This body of a robot joint holds the motor's stator and front bearing between gear and rear plate; 1,000 a year. From the gear brim's seat, rearward positive, it meets the brim (108 mm centring lip, 1.4 mm long, 92 mm bore with a 92 x 1 O-ring in its mouth; twelve M4 from 15°, four M3 from 30° and two 3 mm dowels from 0° on 102 mm), a 47 x 5 seal at -13.5 to -8.5, a bearing 52 x 7 at -4 to 3 with a 1.5 mm spring ahead, a stator of 94.1 x 20 at 8 to 28, its coils standing out 3.5 mm at each end within 85 mm, with a 2 mm dowel at 100° on 87.5 mm, and at 48 a plate with a 94.98 mm spigot, a 95 x 1 O-ring round it, 24 M2.5 screws from 7.5° and a 2 mm dowel at 0° on 105 mm. Its M4 screws hold 194 N m and 243 N m of bending at 80 °C; it weighs little and stays within 110 mm, or 58 mm ahead of -3, inside a flexing sleeve.

Low mass and heat from the stator call for aluminium 6061-T6, turned. Stator seat, bearing seat and outside are cut from the rear in one chucking, so the rotor runs true in the stator.

The stator seat is 94 mm, which gives 0.1 mm of shrink, and ends at a shoulder of 90.5 mm bore. Behind the stator the bore opens to 95 mm for the plate's spigot. That leaves a 7.5 mm wall, with 3.75 mm inside the M2.5 threads, 2.35 mm at the O-ring's seat, and 1.25 mm outside.

The front wall is 5.5 mm thick and takes the stator's dowel in a through hole. A nose of 57 mm reaches forward into the sleeve with the seal and bearing seats; its wall round the bearing is 2.5 mm. The M4 threads are 11 mm deep, because they hold the arm's load in aluminium. A front pilot of 107.99 mm centres the brim with 0.01 mm of play.

The model, in CadQuery:

```python
"""Motor housing, built about z from the nose's front face, rearward positive; the brim's seat is at z = 14.

The X_ stations count from the joint's output face, 37 ahead of the brim's seat.
"""

import math
import cadquery as cq

BODY_D = 110
EDGE, LEAD = 0.3, 0.5  # edge break, lead-in chamfer
BEARING_PRESS = 0.01
GEAR_PLAY = 0.01
PITCH = {2.5: 0.45, 3: 0.5, 4: 0.7, 12: 1.5}
CORD_SEAT_DEPTH = 0.8
CORD_SEAT_W = 1.4
DOWEL_D = 3
DOWEL_DEPTH = 4.5
X_HOUSING = 38.5
X_PLATE = 85
X_BOSS = 23
X_SHAFT_SEAL = 28.5
X_BRIM_END = 37
X_FRONT_BEARING = 33
X_WALL = 40.5
X_STACK = 45
SHAFT_SEAL = (38, 47, 5)
MOUNT_PCD, MOUNT_HOLES, MOUNT_THREAD_L = 102, 12, 11  # size 25 fixed face: 12 x M4 on 102
RING_SCREWS, RING_SCREW_ANGLE = 4, 30
BRIM_PILOT_D = 108
BRIM_BORE = 92
STATOR_D = 94
STACK_L = 20
STATOR_DOWEL_D = 2
STATOR_DOWEL_PCD = 87.5
STATOR_DOWEL_ANGLE = 100
FRONT_BEARING = (40, 52, 7)
SPRING_ROOM = 1.5
REAR_PCD, REAR_SCREWS, PLATE_SCREW_ANGLE, COVER_SCREW_ANGLE = 105, 12, 7.5, 22.5
BOSS_D, BOSS_BORE, BRIM_SPIGOT_D, BRIM_SPIGOT_L, STATOR_STOP_D = 57, 41, BRIM_BORE - 0.1, 2, 90.5
REAR_PILOT_D = 95
REAR_THREAD_L = 9
REAR_DOWEL_D = 2
REAR_DOWEL_ANGLE = 0
REAR_DOWEL_SUNK = 4
X_SPRING = X_FRONT_BEARING - SPRING_ROOM
X_SPIGOT = X_BRIM_END - BRIM_SPIGOT_L


def polar(d, angle):
    return d / 2 * math.cos(math.radians(angle)), d / 2 * math.sin(math.radians(angle))


def spaced(count, start=0):
    return [start + 360 * k / count for k in range(count)]


def bolt_circle(d, count, start=0):
    return [polar(d, angle) for angle in spaced(count, start)]


MOUNT_AT = bolt_circle(MOUNT_PCD, MOUNT_HOLES, 180 / MOUNT_HOLES)
RING_SCREW_AT = bolt_circle(MOUNT_PCD, RING_SCREWS, RING_SCREW_ANGLE)
RING_DOWEL_AT = bolt_circle(MOUNT_PCD, 2)
PLATE_SCREW_AT = bolt_circle(REAR_PCD, REAR_SCREWS, PLATE_SCREW_ANGLE)
COVER_SCREW_AT = bolt_circle(REAR_PCD, REAR_SCREWS, COVER_SCREW_ANGLE)
REAR_DOWEL_AT = [polar(REAR_PCD, REAR_DOWEL_ANGLE)]
STATOR_DOWEL_AT = [polar(STATOR_DOWEL_PCD, STATOR_DOWEL_ANGLE)]


def turned(outside, inside):
    """The section with all four values at each corner, measured from its own front face."""
    front = outside[0][1]
    return tuple([(d, x - front, *(*edge, 0, 0)[:2]) for d, x, *edge in side] for side in (outside, inside))


REAR_SEAT_D = REAR_PILOT_D + 2 * CORD_SEAT_W
HOUSING = turned(
    [(BOSS_D, X_BOSS, 1), (BOSS_D, X_SPIGOT, 0, 2), (BRIM_SPIGOT_D, X_SPIGOT, EDGE), (BRIM_SPIGOT_D, X_BRIM_END),
     (BRIM_PILOT_D - GEAR_PLAY, X_BRIM_END, EDGE), (BRIM_PILOT_D - GEAR_PLAY, X_HOUSING), (BODY_D, X_HOUSING, EDGE), (BODY_D, X_PLATE, EDGE)],
    [(SHAFT_SEAL[1], X_BOSS, LEAD), (SHAFT_SEAL[1], X_SHAFT_SEAL), (BOSS_BORE, X_SHAFT_SEAL), (BOSS_BORE, X_SPRING, EDGE),
     (FRONT_BEARING[1], X_SPRING), (FRONT_BEARING[1], X_WALL, LEAD), (STATOR_STOP_D, X_WALL, 0, 0.4), (STATOR_STOP_D, X_STACK, EDGE),
     (STATOR_D, X_STACK), (STATOR_D, X_STACK + STACK_L), (REAR_PILOT_D, X_STACK + STACK_L + 1.5),
     (REAR_PILOT_D, X_PLATE - CORD_SEAT_DEPTH, EDGE), (REAR_SEAT_D, X_PLATE - CORD_SEAT_DEPTH), (REAR_SEAT_D, X_PLATE)])


def half_section(outside, inside):
    """The profile that a turned piece is revolved from; its bevelled and rounded corners are all square."""
    corners = outside + inside[::-1]
    points = [cq.Vector(d / 2, z) for d, z, _, _ in corners]
    profile = cq.Workplane("XZ")
    for k, (_, _, bevel, radius) in enumerate(corners):
        corner, size = points[k], bevel or radius
        start = corner + (points[k - 1] - corner).normalized() * size
        end = corner + (points[(k + 1) % len(points)] - corner).normalized() * size
        profile = profile.lineTo(start.x, start.y) if k else profile.moveTo(start.x, start.y)
        if bevel:
            profile = profile.lineTo(end.x, end.y)
        elif radius:
            profile = profile.tangentArcPoint((end.x, end.y), relative=False)
    return profile.close()


def holes(places, d, start, end):
    """Axial holes from one z to another."""
    return cq.Workplane("XY", origin=(0, 0, start)).pushPoints(places).circle(d / 2).extrude(end - start)


def blind_holes(places, d, face, depth, drill_d, drill_depth):
    """Tapped or reamed holes in the face at that z, with the drilled hole and its point below; depths are signed."""
    way = math.copysign(1, depth)
    point = drill_d / 2 / math.tan(math.radians(70))
    tool = (
        cq.Workplane("XZ")
        .polyline([(0, 0), (d / 2, 0), (d / 2, depth), (drill_d / 2, depth), (drill_d / 2, drill_depth), (0, drill_depth + way * point)])
        .close()
        .revolve(360, (0, 0, 0), (0, 1, 0))
        .val()
    )
    return cq.Workplane("XY", origin=(0, 0, face)).pushPoints(places).eachpoint(lambda place: tool.moved(place), True)


def tapped_holes(places, m, face, depth):
    return blind_holes(places, m, face, depth, m - PITCH[m], depth + math.copysign(3 * PITCH[m], depth))


def dowel_holes(places, d, face, depth):
    return blind_holes(places, d, face, depth, d - 0.2, depth + math.copysign(0.6, depth))


front, rear = X_BRIM_END - X_BOSS, X_PLATE - X_BOSS
housing = (
    half_section(*HOUSING)
    .revolve(360, (0, 0, 0), (0, 1, 0))
    .cut(tapped_holes(MOUNT_AT, 4, front, MOUNT_THREAD_L))
    .cut(tapped_holes(RING_SCREW_AT, 3, front, MOUNT_THREAD_L))
    .cut(dowel_holes(RING_DOWEL_AT, DOWEL_D, front, DOWEL_DEPTH))
    .cut(tapped_holes(PLATE_SCREW_AT + COVER_SCREW_AT, 2.5, rear, -REAR_THREAD_L))
    .cut(dowel_holes(REAR_DOWEL_AT, REAR_DOWEL_D, rear, -REAR_DOWEL_SUNK))
    .cut(holes(STATOR_DOWEL_AT, STATOR_DOWEL_D - BEARING_PRESS, X_SPIGOT - X_BOSS, X_WALL - X_BOSS))
)

result = housing
```
